- The pointer and only magnet of a pendant compass. One end must plainly read as north.
- Fits a steel spindle with a ground seat of 0.910 to 0.914 mm diameter and 0.2 mm length, against a 1.4 mm shoulder. Nothing else holds it when the compass lies face down.
- Turns all round, 0.25 mm above a ring of fixed teeth whose tips lie on an 8.8 mm circle about the spindle. Seen from the front, it must stay inside them.
- Driven only by the Earth's horizontal field, 18 µT. The pivot resists with up to 0.66 nN·m, and this may leave the needle no more than 15° off north.
- The compass is read up to 15° off level, so weight must not pull one end round. The spindle itself weighs 9.5 mg.
- Sealed from dust, but not from damp air.
- Yearly need: 1,200.

Spring steel holds its magnetism and can be blued against damp. At this number it is laser cut from hardened 0.15 mm strip, then reamed, tumbled and blued.

It is 7.1 mm long and sweeps a 7.3 mm circle, 0.76 mm inside the teeth. Its 1.12 mm³, at an estimated 0.21 T, gives 3.4 nN·m in the Earth's field. The pivot's 0.66 nN·m then leaves it about 11° off north, to be tested.

Balance shapes the outline. The north end flares into a broad arrowhead and the south end into a fork. A notch of 0.5 mm radius in the fork brings the centre of mass on to the hole. The rest is trimmed by hand once the needle is on its spindle and magnetised.

The 1.8 mm hub leaves 0.45 mm of steel round the hole. The hole is reamed to 0.900 to 0.905 mm, so the fit is 0.005 to 0.014 mm tight; at the tight end the bore yields a little. The 0.55 mm waists run into the hub with 0.3 mm fillets.

The part in CadQuery (millimetres):

```python
"""Needle. Arrowhead along +x; the forked tail balances it."""

import cadquery as cq

NEEDLE_L = 7.1
NEEDLE_T = 0.15
HUB_D = 1.8
HOLE_D = 0.9
WAIST_X, WAIST_W, WAIST_R = 1.2, 0.55, 0.3
BARB_X, HEAD_W, HEAD_HOLLOW = 2.95, 1.9, 0.04
TAIL_W, NOTCH_R, CORNER_R = 2.0, 0.5, 0.15

end = NEEDLE_L / 2

# Arrow and forked tail, with the barbs and the prongs rounded
needle = (
    cq.Workplane("XY")
    .moveTo(end, 0)
    .sagittaArc((BARB_X, HEAD_W / 2), HEAD_HOLLOW)
    .lineTo(WAIST_X, WAIST_W / 2)
    .lineTo(-WAIST_X, WAIST_W / 2)
    .lineTo(-end, TAIL_W / 2)
    .lineTo(-end, NOTCH_R)
    .threePointArc((-end + NOTCH_R, 0), (-end, -NOTCH_R))
    .lineTo(-end, -TAIL_W / 2)
    .lineTo(-WAIST_X, -WAIST_W / 2)
    .lineTo(WAIST_X, -WAIST_W / 2)
    .lineTo(BARB_X, -HEAD_W / 2)
    .sagittaArc((end, 0), HEAD_HOLLOW)
    .close()
    .extrude(NEEDLE_T)
    .edges("|Z")
    .edges("<X or >>X[-2]")
    .fillet(CORNER_R)
)

# Hub, blended into the waist
hub = cq.Workplane("XY").circle(HUB_D / 2).extrude(NEEDLE_T)
hub_box = cq.selectors.BoxSelector(
    (-HUB_D / 2, -HUB_D / 2, 0), (HUB_D / 2, HUB_D / 2, NEEDLE_T)
)
needle = needle.union(hub).edges("|Z").edges(hub_box).fillet(WAIST_R)

result = needle.faces(">Z").workplane(origin=(0, 0, 0)).hole(HOLE_D)
```
